Each of three gears in a small gearbox turns on a fixed 3 mm steel pin, at up to 214 rpm, and needs a thrust face below it. This part fills the 3.5 mm between a zinc seat, 4.8 mm across, and the gear's flat steel underside, whose 3.05 mm bore opens to 3.35 mm. The worst axial load is about 10 N, in grease, and at the tightest of the three places a neighbouring wheel sweeps past 2.7 mm from the pin's axis. With three in a product, 300,000 are needed a year.

Hardened steel turning on bare zinc would wear the seat, so I put a loose brass sleeve between them. Brass runs well against steel in grease, and it can be drilled, chamfered and parted from bar in one holding, which suits 300,000 a year.

The outside is 4.8 mm, the same as the seat below, and clears the passing wheel by about 0.3 mm. The 3.1 mm bore slips over the pin by hand. With 0.15 mm chamfers outside, about 7 mm² of face touches the gear, so 10 N makes only 1.4 MPa. All three places take the same length, so there is one part to stock and no way to mix them up.

The model, in FreeCAD:

```python
"""Spacer. A brass sleeve under each stepped gear."""

import FreeCAD as App
import Part
from FreeCAD import Vector

tooth_chamfer = 0.15
spacer_d, spacer_bore, spacer_length = 4.8, 3.1, 3.5

sleeve = Part.makeCylinder(spacer_d / 2, spacer_length)
rims = [e for e in sleeve.Edges if isinstance(e.Curve, Part.Circle)]
sleeve = sleeve.makeChamfer(tooth_chamfer, rims)
bore = Part.makeCylinder(spacer_bore / 2, spacer_length + 2, Vector(0, 0, -1))
sleeve = sleeve.cut(bore)

result = sleeve
Part.show(result)
```
